- Top end of a drone's folding leg. It locks itself when the leg is down, and folds after the leg is pulled out 4.5 mm by hand.
- Datum: the pivot, a 4.95 mm sleeve across two cheeks 8.1 mm apart.
- Lock: a 7.8 mm H7 bore in the fork, from 10.6 to 15 mm above the pivot. Below it, a pocket gives room to swing.
- The leg folds 88° inward, until its side meets a stop 5.8 mm above the pivot.
- A spring, 5.2 mm across and 9.9 mm long with the leg locked, pushes the knuckle up. It stands on a 5.3 mm plunger whose seat is 3.5 mm above the pivot's centre.
- Leg: a 6 mm carbon rod, bonded in from below.
- Loads on landing: 100 N along the leg, and 50 N sideways 201 mm below the pivot.
- Dust and damp; 400 a year.

Pulling before folding calls for a slot on the pivot and a spigot above it. The slot is 5 mm wide and lets the knuckle travel 4.5 mm. The 7.73 mm spigot reaches 14.4 mm up, so pulled out it ends at 9.9 mm, clear of the bore.

The sideways load gives 50 × 201 / 12.2 ≈ 820 N on the spigot, or 33 MPa over its 3.2 mm of full engagement. I estimate up to 370 MPa at the slot's end, still to be tested, so the metal is 7075, which yields near 480 MPa. Anodising protects the sliding faces.

It is turned from bar, then flatted to 8 mm for the cheeks. The 12 mm body meets the folding stop with its side. One axial bore serves everything: 6.1 mm for 15 mm of rod, then 5.4 mm for plunger and spring, ending 1 mm short of the top. The cone under the spigot runs out at 7.5 mm, just above the slot.

CAD program (OpenSCAD, mm):

```openscad
// Leg knuckle. Origin on the pivot, which lies along Y; the socket points down. A spring inside throws its spigot into the fork's bore.

$fn = 96;

KNUCKLE_D = 12;
KNUCKLE_T = 8;
KNUCKLE_BARREL = 7;
KNUCKLE_L = 22;
KNUCKLE_TIP_D = 7.8;
SOCKET_D = 6.1;
SOCKET_L = 15;
PIVOT_BORE = 5;
PIVOT_SLEEVE_D = 4.95;
LEG_LOCK = 4.5;  // a leg is pulled this far out of its fork, against a spring, before it can fold
LOCK_SPIGOT_D = 7.73;
LOCK_CONE_ZS = [2.5, 7.5];
LOCK_TOP = 14.4;
LOCK_LEAD_IN = 0.6;
LOCK_SPRING_L = 9.9;
PLUNGER_T = 1;
PLUNGER_BORE = 5.4;
LOCK_SPRING_Z = PIVOT_SLEEVE_D / 2 + PLUNGER_T;

// Outlines of [radius, height] points, to be revolved about Z.
KNUCKLE_SHANK = [
    [KNUCKLE_D / 2, -KNUCKLE_BARREL],
    [KNUCKLE_TIP_D / 2, -KNUCKLE_L],
    [SOCKET_D / 2, -KNUCKLE_L],
    [SOCKET_D / 2, SOCKET_L - KNUCKLE_L]
];
LOCK_SPIGOT = [
    [LOCK_SPIGOT_D / 2 - LOCK_LEAD_IN, LOCK_TOP],
    [LOCK_SPIGOT_D / 2, LOCK_TOP - LOCK_LEAD_IN],
    [LOCK_SPIGOT_D / 2, LOCK_CONE_ZS[1]],
    [KNUCKLE_D / 2, LOCK_CONE_ZS[0]]
];

seat = LOCK_SPRING_Z + LOCK_SPRING_L;

module pivot_slot() {
    rotate([90, 0, 0])
        linear_extrude(height = 2 * KNUCKLE_T, center = true)
            hull()
                for (z = [0, LEG_LOCK])
                    translate([0, z])
                        circle(d = PIVOT_BORE);
}

module knuckle() {
    difference() {
        intersection() {
            rotate_extrude()
                polygon(concat(
                    [[0, LOCK_TOP]],
                    LOCK_SPIGOT,
                    KNUCKLE_SHANK,
                    [
                        [PLUNGER_BORE / 2, SOCKET_L - KNUCKLE_L],
                        [PLUNGER_BORE / 2, seat],
                        [0, seat]
                    ]
                ));
            cube([2 * KNUCKLE_D, KNUCKLE_T, 3 * KNUCKLE_L], center = true);
        }
        pivot_slot();
    }
}

knuckle();
```
